- Job: close the open end of a robot's shoulder drum, over the back of its motor.
- Datum: the drum's axis in the plane of its rim; angles as seen on the rim.
- The rim is a circle of 102 mm radius that runs into a cable way of 56 mm radius, centred 128 mm out at 124°.
- Five M4 threads in the rim: 96 mm out at 0°, 68°, 180° and 248°, and 178 mm out at 124°.
- The motor ends 1 mm above the rim and its sockets 14 mm above it. Plugs leave sideways and their leads turn down the cable way.
- Nothing limits the room outside.
- Oil mist and knocks, IP40; removed for service with a hex key.
- 800 needed a year.

The outline copies the rim, drum and cable way together, so one cover closes both. That shape is easy to mould and awkward to bend, which makes it an ABS moulding with 3 mm walls.

It is 42 mm high. The inside lies 39 mm above the rim, so 25 mm remain over the sockets for plugs and leads. The sides lean in by 1.5 mm over the height for draft, and the top edge has a 7 mm radius.

Screws through the top would have to be over 42 mm long. Instead, each sits at the foot of a flute that is open to the side, on a 4 mm floor. An M4 × 10 then gets 6 mm of thread, and the key has a straight way in. The wall is carried round each flute inside, so no screw opens into the drum.

CAD program (FreeCAD, mm):

```python
"""Shoulder cap."""

import math

import FreeCAD as App
import Part
from FreeCAD import Vector

DRAFT = math.tan(math.radians(1.2))
COVER_WALL = 3
COVER_ROUND = 1.5
FLUTE_ROUND = 0.8
CLEAR = {3: 3.4, 4: 4.5, 5: 5.5, 6: 6.6, 8: 9, 10: 11, 14: 15.5}
DRUM_R = 102
SHOULDER_CAP_H = 42
TAIL_R, TAIL_LENGTH, TAIL_ANGLE = 56, 128, 236  # cable way of the shoulder motor


def polar(r, angle, x=0, y=0):
    return x + r * math.cos(math.radians(angle)), y + r * math.sin(math.radians(angle))


def outline(circles, inset=0, z=0):
    """Arcs and tangents that run anticlockwise round circles (x, y, r)."""
    circles = [(Vector(x, y, z), r - inset) for x, y, r in circles]
    pairs = list(zip(circles, circles[1:] + circles[:1]))
    normals = [math.degrees(math.atan2((b - a).y, (b - a).x) - math.acos((p - q) / (b - a).Length)) for (a, p), (b, q) in pairs]
    edges = []
    for k, ((a, p), (b, q)) in enumerate(pairs):
        start, sweep_angle = normals[k - 1], (normals[k] - normals[k - 1]) % math.copysign(360, p)
        points = [Vector(*polar(p, start + f * sweep_angle, a.x, a.y), z) for f in (0, 0.5, 1)]
        edges.append(Part.Arc(*points).toShape())
        edges.append(Part.makeLine(Vector(*polar(p, normals[k], a.x, a.y), z), Vector(*polar(q, normals[k], b.x, b.y), z)))
    return Part.Wire(edges)


def stepped(circles, steps):
    """A solid through one outline at (height, inset)."""
    return Part.makeLoft([outline(circles, inset, h) for h, inset in steps], True, True)


def edges_at(shape, z):
    """The edges that lie level at height z."""
    return [e for e in shape.Edges if abs(e.CenterOfMass.z - z) < 0.001]


SHOULDER_CAP = [(0, 0, DRUM_R), (*polar(138, -TAIL_ANGLE - 41.5), -35), (*polar(TAIL_LENGTH, -TAIL_ANGLE), TAIL_R), (*polar(138, -TAIL_ANGLE + 41.5), -35)]
SHOULDER_CAP_SCREWS = [*(polar(DRUM_R - 6, -TAIL_ANGLE + a) for a in (56, 124, -124, -56)), polar(TAIL_LENGTH + TAIL_R - 6, -TAIL_ANGLE)]
COVER_LUG = 4  # thickness under a screw's head


def flute(slot, height):
    way = stepped(slot, [(COVER_LUG, 0), (height + 5, -DRAFT * height)])
    return way.makeFillet(FLUTE_ROUND, edges_at(way, COVER_LUG))


def touches(edge, shape):
    """Whether the middle of an edge lies on the skin of a solid."""
    middle = edge.valueAt((edge.FirstParameter + edge.LastParameter) / 2)
    return Part.Vertex(middle).distToShape(shape.Shells[0])[0] < 0.005


def fluted(skin, room, screws, height, root=COVER_ROUND):
    """Skin and room of a cover, with a flute for each screw and the wall carried round it."""
    slots = []
    for x, y in screws:
        at = Vector(x, y, 0)
        end = at + Vector(x, y, 0).normalize() * 14  # straight out through the rim
        slots.append([(at.x, at.y, 4.5), (end.x, end.y, 5.5)])
    outside = skin.cut([flute(slot, height) for slot in slots]).removeSplitter()

    walls = [stepped(slot, [(-2, 0.6 - COVER_WALL), (height + 5, 0.4 - COVER_WALL - DRAFT * height)]) for slot in slots]
    inside = room.cut(walls).removeSplitter()
    # the corners where the flutes' walls meet the sides and roof of the room
    corners = [
        e for e in inside.Edges
        if e.CenterOfMass.z > 0.5 and touches(e, room) and any(touches(e, wall) for wall in walls)
    ]
    return outside, inside.makeFillet(root, corners)


def cup(rim, height, corner, inset=0):
    body = stepped(rim, [(-int(bool(inset)), inset), (height - inset, inset + 0.035 * height)])
    return body.makeFillet(corner - inset, edges_at(body, height - inset))


def cover_pins(screws):
    r = CLEAR[4] / 2 + 0.1
    return [Part.makeCone(r, r - 0.15, COVER_LUG + 2, Vector(u, v, -1)) for u, v in screws]


def cover(skin, room, screws):
    shell = skin.cut(room)
    return shell.cut(cover_pins(screws)).removeSplitter()


skin, room = fluted(
    cup(SHOULDER_CAP, SHOULDER_CAP_H, 7),
    cup(SHOULDER_CAP, SHOULDER_CAP_H, 7, COVER_WALL),
    SHOULDER_CAP_SCREWS,
    SHOULDER_CAP_H,
)
result = cover(skin, room, SHOULDER_CAP_SCREWS)
Part.show(result)
```
